- Holds and seals a 1/8 inch (3.175 mm) plastic capillary that runs right through it into a waste canister.
- Datum: mouth of the port, on its axis, depths downward.
- Port, in PTFE: 1/4-28 UNF, threaded 8.1 mm deep, 5.5 mm drill below; a 60° conical seat from 5 mm diameter at 9.65 mm deep down to a 3.4 mm hole.
- Tightened by two fingers to 0.1 N m, never with a tool. It must seal on the seat and on the tube, and let the tube slide again when loosened.
- The nearest neighbour leaves 16 mm across for the head.
- Meets THF, hexane, acetonitrile, alcohols, dilute acids and bases at 5 to 60 °C.
- Two per cap, 20,000 a year.

One piece does both jobs if its nose is soft enough to close on the tube, so I mould it in PFA, which resists the whole list of solvents.

The nose is a 52° cone, 3.8 mm at the tip, so the thin tip meets the 60° seat first. After another 0.19 mm the cone beds fully and the bore has closed from 3.25 to 3.03 mm, gripping the 3.175 mm tube. At 19 mm long, the fitting has about seven turns engaged and its head about 3 mm clear of the port, so the cone is the stop.

The bore widens at 0.6° a side toward the head. The core pin draws out that way, and the tube is close only at the nose. Four lobes, 6.8 mm across, need 15 N from each finger, and the flutes between them draw sideways from a mould split along the axis.

The thread root, 5.2 mm over a 3.5 mm bore, sees 100 / 21.9 = 4.6 MPa in shear, against a yield of about 8 MPa at room temperature and roughly 6 MPa at 60 °C.

CAD program (build123d, mm):

```python
"""Capillary fitting, standing on its nose: z = 0 is the tip, 10.9 mm below the port's mouth when tight, and z runs up to the head."""

from math import radians, tan
from build123d import *

DRAFT = 0.6
PIN_TAPER = 2 * tan(radians(DRAFT))
UNF_D, UNF_PITCH = 6.35, 0.907  # 1/4-28 UNF, for the fittings
UNF_FLANK_D, UNF_ROOT_D, UNF_ANGLE = 5.7, 5.2, 60  # the male thread's pitch and root diameters, class 2A
FITTING_L, HEAD_D, HEAD_H, HEAD_TOP_D, HEAD_TAPER = 19, 6.8, 5.2, 6.4, 1.2  # the length puts seven turns in the port
LOBE_W, FLUTE_D, FLUTE_R, MOUTH_D = 3.2, 5.4, 0.5, 4.2
WAIST_VEE_D, WAIST_H, WAIST_R = 4.8, 1.4, 0.45  # 5.35 across once its root is rounded
FITTING_BORE = 3.25  # at the nose, for a capillary of 3.175 (1/8 inch); drafted toward the head, so that only the nose is close
GROOVE_D, GROOVE_TURNS = 6.4, 4  # the turns that show above the port; the rest of the thread is drawn plain
GROOVE_W = UNF_PITCH / 2 + (GROOVE_D - UNF_FLANK_D) * tan(radians(UNF_ANGLE / 2))
NOSE_L, NOSE_D, NOSE_TIP_D, NOSE_ANGLE = 4.2, 5.1, 3.8, 52  # the ferrule: the seat closes its thin tip to 3.03, then the whole cone beds
NOSE_SLOPE = 0.5 / tan(radians(NOSE_ANGLE / 2))
FERRULE_L = (NOSE_D - NOSE_TIP_D) * NOSE_SLOPE
HEAD_Z = FITTING_L - HEAD_H
WAIST_Z, THREAD_TOP = HEAD_Z - WAIST_H / 2, HEAD_Z - WAIST_H


def turned(*steps):
    """A solid round the z axis, through steps of (diameter, z)."""
    with BuildPart() as solid:
        with BuildSketch(Plane.XZ):
            Polygon((0, steps[0][1]), *[(d / 2, z) for d, z in steps], (0, steps[-1][1]), align=None)
        revolve(axis=Axis.Z)
    return solid.part


def fitting_bore():
    length = FITTING_L - HEAD_TAPER
    return turned((FITTING_BORE, 0), (FITTING_BORE + length * PIN_TAPER, length), (MOUTH_D, FITTING_L))


with BuildPart() as groove:
    with BuildLine():
        Helix(UNF_PITCH, UNF_PITCH, UNF_D / 2)
    with BuildSketch(Plane.XZ):
        with Locations((UNF_ROOT_D / 2, 0)):
            Trapezoid(GROOVE_W, (GROOVE_D - UNF_ROOT_D) / 2, 90 - UNF_ANGLE / 2, rotation=90, align=(Align.CENTER, Align.MAX))
    sweep(is_frenet=True)
with BuildPart() as fitting:
    add(turned((NOSE_TIP_D, 0), (NOSE_D, FERRULE_L), (NOSE_D, NOSE_L - UNF_PITCH / 2), (UNF_D, NOSE_L),
               (UNF_D, THREAD_TOP), (WAIST_VEE_D, WAIST_Z),
               (HEAD_D, HEAD_Z), (HEAD_D, FITTING_L - HEAD_TAPER), (HEAD_TOP_D, FITTING_L)))
    fillet(fitting.edges().filter_by(GeomType.CIRCLE).sort_by_distance((0, 0, WAIST_Z))[0], WAIST_R)
    with BuildSketch(Plane.XY.offset(FITTING_L)) as flutes:
        Circle(HEAD_D)
        Circle(FLUTE_D / 2, mode=Mode.SUBTRACT)
        for turn in 0, 90:
            Rectangle(3 * HEAD_D, LOBE_W, rotation=turn, mode=Mode.SUBTRACT)
        fillet(flutes.vertices().sort_by_distance((0, 0, 0))[:8], FLUTE_R)
    extrude(amount=-HEAD_H - WAIST_H / 2, mode=Mode.SUBTRACT)
    with Locations(*[(0, 0, THREAD_TOP - (k + 0.5) * UNF_PITCH) for k in range(GROOVE_TURNS)]):
        add(groove.part, rotation=(0, 0, 45), mode=Mode.SUBTRACT)
    add(fitting_bore(), mode=Mode.SUBTRACT)

result = fitting.part
```
